A cart's front axle hangs on a bent steel plate with two legs. When the cart turns, the tyres push both legs sideways, and the corners need stiffening.

Datum: the middle of the top plate's underside, at its front edge.
- The legs' inner faces are 183 mm to each side. The inside bend radius is 12 mm.
- At the front edge the legs end 109 mm down.
- A round gear case, 124 mm across, sits inside each leg. Its foremost point is 8 mm behind the front edge.
- Each leg brings up to 72 N m into its corner, of which 26 N m is from the wheel's weight and acts the same way on both sides.
- Top and legs are weldable steel.
- Yearly need: 300.

With only 8 mm ahead of the gear cases, the stiffener has to be a flat plate standing across the front edge. I cut it by laser from 5 mm S235, which leaves 3 mm to the cases.

It fills the width between the legs, and its top corners have a 12.3 mm radius to clear the bends. Along each leg it runs down 108 mm and tapers to a 3 mm toe, so that the weld ends softly, where the leg bends least. At the level of the arch each corner is 75 mm wide: 72 N m over 5 x 75²/6 mm³ is only 15 MPa.

Towards mid-span the sideways share fades, so a strip 24 mm deep is enough there. Where it begins, 108 mm out, 46 x 108/183 + 26 = 53 N m are left: 110 MPa even if the top plate gave no help. The rest is cut away as an arch.

The part in build123d (millimetres):

```python
"""Gusset, drawn lying flat: x runs across the cart, y up and z ahead. Its back face is z = 0, 5 behind the brief's datum."""

from build123d import *

LEG_Y = 188
CASE_BACK = -5
FRONT_BRIDGE_R = 12
FRONT_LEG_Y = LEG_Y + CASE_BACK
GUSSET_T, GUSSET_ARCH, GUSSET_TOE = 5, (108, -24), (3, -108)  # heights count from the top plate's underside
half = FRONT_LEG_Y
radius = FRONT_BRIDGE_R

side = [(half, 0), (half, GUSSET_TOE[1]), (half - GUSSET_TOE[0], GUSSET_TOE[1]), GUSSET_ARCH]
with BuildPart() as gusset:
    with BuildSketch() as outline:
        Polygon(*side[::-1], *[(-y, z) for y, z in side], align=None)
        fillet(outline.vertices().group_by(Axis.Y)[-1], radius + 0.3)
        fillet(outline.vertices().filter_by(lambda v: abs(v.Y - GUSSET_ARCH[1]) < 0.1), 4)
    extrude(amount=GUSSET_T)

result = gusset.part
```
